A robot arm rides up and down the front of a closed column. This plate joins the arm to the steel blade that comes out through the column's slot. Origin: the arm's first axis on the plate's front face. Right and left are the robot's own, as seen from behind the plate.

- Blade: 12 mm wide, 78 high, centred on the axis, its top and bottom drawn to points over 16 mm, its end 8 mm behind the front face. It takes M6 screws 20 mm above and below the axis and has an 8 mm cable bore on it. It must not turn.
- Column face: 13 mm behind the front face, never touched.
- Arm foot: lies flat on the front, 80 wide, from 40 above to 50 below. M5 screws on a 70 mm square; 4 mm dowels 24 below, ±20 aside. On the axis a stub 17 mm in diameter stands 2.7 mm out of the foot's back.
- Arm's socket: on the front, 12 right and 39 below; M3 screws 39 below, at 0 and 7 left.
- The cables, side by side 6 mm wide, must reach the socket under the arm foot.
- Load: 35 N m nodding, 26 N m twisting. 100 a year.

Between the arm foot and the column's face there are 13 mm. A 10 mm plate leaves 3 mm of air and gives the M5 screws full-depth threads.

The blade touches only a narrow strip, so with screws alone a knock could twist the arm on it. A groove 2 mm deep and 12.04 mm wide runs down the back and fits closely round the blade's sides. Two countersunk M6 screws keep the front flat for the foot. A recess on the axis, 20 mm wide and 3 mm deep, clears the end of the foot's stub by 0.3 mm.

The cables come through a hole on the axis and must turn under the foot. A channel 7 mm wide and 6.5 mm deep leads them right, round the lower blade screw and down to the socket. It leaves a 3.5 mm floor beside the blade. It lies in the lower half, where a drooping arm presses on the plate; the upper half, where the screws pull with about 35 / 0.07 = 500 N, stays solid.

6061 is milled from a block in two set-ups, front and back. The dowel holes are 3.98 mm for a press fit.

The part in CadQuery (millimetres):

```python
"""Mount plate. Its front face lies at x = -33 and looks toward -x; y runs to the robot's right, z up, both from the arm's first axis."""

import cadquery as cq

BLADE = (12, 78)
BLADE_SCREW_Z = 20
GROOVE = 2
MOUNT_X, MOUNT_T, MOUNT_W, MOUNT_UP, MOUNT_DOWN, MOUNT_HOLES = -33, 10, 80, 40, 50, 70
MOUNT_DOWELS = [(24, -20), (24, 20)]  # below and beside the arm's first axis
PLUG_DOWN = 39
PLUG_Y = 12
LEAD_GROOVE = 6.5
WIRE_WAY = 7
METRIC = {2: (0.4, 2.4, 3.8), 2.5: (0.45, 2.9, 4.5), 3: (0.5, 3.4, 5.5), 4: (0.7, 4.5, 7), 5: (0.8, 5.5, 8.5), 6: (1, 6.6, 10), 8: (1.25, 9, 13)}

BLADE_SCREWS = [(s * BLADE_SCREW_Z, 0) for s in (-1, 1)]
SOCKET_HOLES = [(-PLUG_DOWN, PLUG_Y - 12), (-PLUG_DOWN, PLUG_Y - 19)]

back = MOUNT_X + MOUNT_T
height = MOUNT_UP + MOUNT_DOWN
plate = (
    cq.Workplane("XY", origin=(MOUNT_X, 0, -MOUNT_DOWN))
    .box(MOUNT_T, MOUNT_W, height, centered=(False, True, False))
    .edges("|X")
    .fillet(3)
)
blade_groove = cq.Workplane("XY", origin=(back - GROOVE, 0, -MOUNT_DOWN)).box(
    GROOVE, BLADE[0] + 2 * 0.02, height, centered=(False, True, False)
)
plate = plate.cut(blade_groove)

# the leads run round the blade's screw to the arm's socket
r = WIRE_WAY / 2
bend = 5
lead_groove = (
    cq.Workplane("YZ", origin=(MOUNT_X, 0, 0))
    .moveTo(0, r)
    .lineTo(PLUG_Y - bend, r)
    .tangentArcPoint((PLUG_Y + r, -bend), relative=False)
    .lineTo(PLUG_Y + r, -PLUG_DOWN)
    .tangentArcPoint((PLUG_Y - r, -PLUG_DOWN), relative=False)
    .lineTo(PLUG_Y - r, -bend)
    .tangentArcPoint((PLUG_Y - bend, -r), relative=False)
    .lineTo(0, -r)
    .tangentArcPoint((0, r), relative=False)
    .close()
    .extrude(LEAD_GROOVE)
)
plate = plate.cut(lead_groove)

# holes from the front face, placed by (z, y)
pitch = METRIC[3][0]
plate = (
    plate.copyWorkplane(cq.Workplane("ZY", origin=(MOUNT_X, 0, 0)))
    .pushPoints(BLADE_SCREWS)
    .cskHole(METRIC[6][1], 2 * 1.12 * 6, 90)  # ISO 10642 heads lie flush
    .pushPoints([(0, 0)])
    .cboreHole(10, 20, 3)
    # blind threads, with their tap drill two pitches deeper
    .pushPoints(SOCKET_HOLES)
    .hole(3, 5)
    .pushPoints(SOCKET_HOLES)
    .hole(3 - pitch, 5 + 2 * pitch)
    .pushPoints([(z * MOUNT_HOLES / 2, y * MOUNT_HOLES / 2) for y in (-1, 1) for z in (-1, 1)])
    .hole(5)
    .pushPoints([(-down, y) for down, y in MOUNT_DOWELS])
    .hole(3.98)
)

result = plate
```
